- Fixed axle of a robot's wrist, standing in the forearm; the hand turns round it by ±82°.
- Datum: wrist axis, and the bottom of a round seat in the forearm's floor, 52 mm across (z 0).
- Six M3 screws come up through the floor on a 42 mm circle.
- Two ball bearings, 30 x 42 x 7 mm, side by side at z 11 to 25. A ring nut with a 1 mm pitch closes their inner rings from above.
- The turning belt pulley round the bearings begins at z 5.2; nothing fixed may touch it.
- A 3 mm tube, a 2 mm cable and a 1 mm wire arrive side by side on the seat's level, 8.4 mm off the axis. They coil upwards inside, out to a radius of 11.2 mm.
- Load: 3 kg at the wrist, hand included, and up to 480 N of belt pull.
- 400 pieces a year.

The coil of lines decides the inside: a radius of 11.2 mm needs a 24 mm bore. With 30 mm bearings that leaves a wall of 3 mm, or 2.25 mm at the thread's relief. I turn it from 303 stainless tube. It cuts a clean fine thread in so thin a wall, and it needs no coating that would alter the bearing fit.

The foot fills the 52 mm seat and is 4.7 mm thick. That is ample for the M3 threads and stays 0.5 mm below the turning pulley. Above it a 33.4 mm shoulder carries the lower inner ring at z 11. The M30 x 1 thread starts 1 mm above the bearings, so the nut always closes on the rings and not on the end of the thread.

A slot 7 mm wide and 3.5 deep is milled under the foot, 8.4 mm off centre. The lines pass through it and enter the bore along the coil's own curve, without a kink.

The part in CadQuery (millimetres):

```python
"""Wrist stub."""

import cadquery as cq

PLAY = 0.06  # of a pilot in its seat
LEAD_IN = 0.4
TUBE_SLOT, COIL_BORE, LINE_Y = 7, 24, 8.4  # the lines run side by side, into a coil of radius LINE_Y at elbow and wrist
ARM_BEARING = (30, 42, 7)
CHANNEL_H = 3.5
FORE_FLOOR = 4
FORE_BELT_Z = 8.2
WRIST_BEARING_Z, STUB_FOOT_D, STUB_SUNK, STUB_SCREWS = 14, 52, 1, (42, 6)
NUT_H = 5


def thread_relief(d, z):
    """A relief 2 wide that ends at z, behind a fine thread."""
    return [(d / 2, z - 2), (d / 2 - 0.75, z - 2), (d / 2 - 0.75, z), (d / 2, z)]


JOURNAL_R = ARM_BEARING[0] / 2
INNER_SHOULDER_R = ARM_BEARING[0] / 2 + 1.7
WRIST_TOP = WRIST_BEARING_Z + 2 * ARM_BEARING[2]
STUB_Z = FORE_FLOOR - STUB_SUNK
STUB_FOOT_T = FORE_BELT_Z - 0.5 - STUB_Z
STUB_THREAD = (WRIST_TOP + 1 - STUB_Z, WRIST_TOP + NUT_H + 0.5 - STUB_Z)
BORE_R = COIL_BORE / 2
FOOT_R = (STUB_FOOT_D - PLAY) / 2
WRIST_STUB = [
    (BORE_R, LEAD_IN),
    (BORE_R + LEAD_IN, 0),
    (FOOT_R - LEAD_IN, 0),
    (FOOT_R, LEAD_IN),
    (FOOT_R, STUB_FOOT_T - LEAD_IN),
    (FOOT_R - LEAD_IN, STUB_FOOT_T),
    (INNER_SHOULDER_R, STUB_FOOT_T),
    (INNER_SHOULDER_R, WRIST_BEARING_Z - STUB_Z),
    (JOURNAL_R, WRIST_BEARING_Z - STUB_Z),
    *thread_relief(ARM_BEARING[0], STUB_THREAD[0]),
    (JOURNAL_R, STUB_THREAD[1] - 0.7),
    (JOURNAL_R - 0.7, STUB_THREAD[1]),
    (BORE_R + 1, STUB_THREAD[1]),
    (BORE_R, STUB_THREAD[1] - 1),
]


def make_wrist_stub():
    body = cq.Workplane("XZ").polyline(WRIST_STUB).close().revolve(360, (0, 0), (0, 1))
    tube_slot = (
        cq.Workplane("XY")
        .center(-STUB_FOOT_D / 2, LINE_Y)
        .slot2D(STUB_FOOT_D + TUBE_SLOT, TUBE_SLOT)
        .extrude(CHANNEL_H)
    )
    circle, count = STUB_SCREWS
    screws = (
        cq.Workplane("XY")
        .polarArray(circle / 2, 0, 360, count)
        .circle(3 / 2)
        .extrude(STUB_FOOT_T)
    )
    return body.cut(tube_slot).cut(screws)


result = make_wrist_stub()
```
